This clip carries 16 A from a clamped wire to the upper cap of a fuse. Measured from the rail's face (X) and mid-height (Y), the cap is 10.3 mm across, centred at X 29.8, and reaches from Y 4.9 to 14.9. It arrives from the front on an arc about X 41, Y -7.2, and must be held firmly but come out by hand, 2,000 times.

The clip's back rests at X 16.4 in a chamber 14.4 mm wide. A 1 mm wire spring crosses behind it at Y 13 and presses on its sides. At Y 31.7 a flat steel floor, 7.2 mm long, squeezes wires of 1 to 25 mm² against its back with 3.2 kN; a steel plate supports the front.

With the fuse swung out, a new one slides in along a line through X 36.4, Y 3, rising forward at 24 degrees. It needs 5 mm of air to the clip. Yearly need: 300,000.

Current and spring action in one piece call for hard copper strip, stamped and silver-plated. At 0.8 mm thick and 7.2 mm wide, the tail carries 16 / 5.76 = 2.8 A/mm².

Two jaws, 5.6 mm wide, have hollow seats that stand 9.9 mm apart, so the 10.3 mm cap spreads them and settles in. Ahead of the seats the gap narrows to 9.3 mm, which holds the cap. The ends then flare to about 11.3 mm and guide it in from the front.

The jaws' lower edge is cut on a slant of 24 degrees, parallel to the new fuse's way in, and this keeps about 6 mm of air. It costs contact width: nearly 4 mm remains on the cap.

Two ridges, 0.3 mm high and 3.4 mm apart, are embossed across the tail where the steel floor closes. They bite into thick wires and still grip fine strands.

The part in CadQuery (millimetres):

```python
"""Contact. The upper clip, which its cap enters from the front"""

import math

import cadquery as cq

SIDE = 8.75
SCREW_Y = 31.7
CONTACT_T, TAIL_X, TAIL_W, TAIL_END = 0.8, 16.4, 7.2, 38
RIDGE_L, RIDGE_W, RIDGE_H, RIDGE_PITCH = 5.4, 1.1, 0.3, 3.4  # across the tail; the cage's flat floor closes on them
RIDGES = [(SCREW_Y + n * RIDGE_PITCH, 0) for n in (-0.5, 0.5)]
PLATE_X = TAIL_X + CONTACT_T
FUSE_D = 10.3
UPPER_JAW = 13
JAW_W = 5.6
JAW_CORNER = 0.8
JAW_CUT_L, JAW_CUT_W = 6.4, 2.9  # the jaws' slanted edge, along the new fuse's way in
JAW = [4.65, (93.7, 1.2), 9.95, (-10.7, 1.2), 0.85, (19, (FUSE_D + CONTACT_T) / 2), 0.85]  # seats 0.4 under the cap
JAW_MOUTH = [(-42, 1.2), 1.6]  # leads the upper cap in from the front


def bent(start, heading, runs):
    """The middle line of a bent strip: (x, y, heading) at its start, then halfway and at the end of each run."""
    x, y = start
    line = [(x, y, heading)]
    for run in runs:
        if isinstance(run, tuple):
            angle, radius = math.radians(run[0]), run[1]
            step = 2 * radius * math.sin(abs(angle) / 4)
        else:
            angle, step = 0, run / 2
        for _ in range(2):
            x += step * math.cos(heading + angle / 4)
            y += step * math.sin(heading + angle / 4)
            heading += angle / 2
            line.append((x, y, heading))
    return line


def strip(plane, line, runs):
    """The closed outline of a bent strip, CONTACT_T thick."""
    left, right = (
        [(x - s * math.sin(h), y + s * math.cos(h)) for x, y, h in line]
        for s in (CONTACT_T / 2, -CONTACT_T / 2)
    )
    sketch = cq.Workplane(plane).moveTo(*left[0])
    for side, way in ((left, runs), (right[::-1], runs[::-1])):
        if side is not left:
            sketch = sketch.lineTo(*side[0])
        for i, run in enumerate(way):
            middle, end = side[2 * i + 1], side[2 * i + 2]
            if isinstance(run, tuple):
                sketch = sketch.threePointArc(middle, end)
            else:
                sketch = sketch.lineTo(*end)
    return sketch.close()


# Two jaws with hollow seats, and the ridged tail that the wire is clamped to
runs = JAW + JAW_MOUTH
line = bent((TAIL_X + CONTACT_T / 2, 0), -math.pi / 2, runs)
plan = cq.Plane(origin=(0, UPPER_JAW, 0), xDir=(1, 0, 0), normal=(0, 1, 0))  # sketch in (X, -Z), extrude along Y
jaw = (
    strip(plan, line, runs)
    .extrude(JAW_W / 2, both=True)
    .faces(">X")
    .edges("#Y")
    .chamfer(JAW_CORNER)
)
tail_y = UPPER_JAW + JAW_W / 2
tail = cq.Workplane("XY", origin=(TAIL_X, tail_y, 0)).box(
    CONTACT_T, TAIL_END - tail_y, TAIL_W, centered=(False, False, True)
)
contact = jaw.union(jaw.mirror("XY")).union(tail)


def ridges(face):
    return (
        cq.Workplane("YZ", origin=(face, 0, 0))
        .pushPoints(RIDGES)
        .rect(RIDGE_W + 2 * RIDGE_H, RIDGE_L + 2 * RIDGE_H)
        .extrude(-RIDGE_H, taper=45)
    )


contact = contact.union(ridges(TAIL_X)).cut(ridges(PLATE_X))

tip, edge = line[-1][0], UPPER_JAW - JAW_W / 2
slant = (
    cq.Workplane("XY")
    .polyline([(tip - JAW_CUT_L, edge), (tip + JAW_CUT_L, edge), (tip + JAW_CUT_L, edge + 2 * JAW_CUT_W)])
    .close()
    .extrude(SIDE, both=True)
)

result = contact.cut(slant)
```
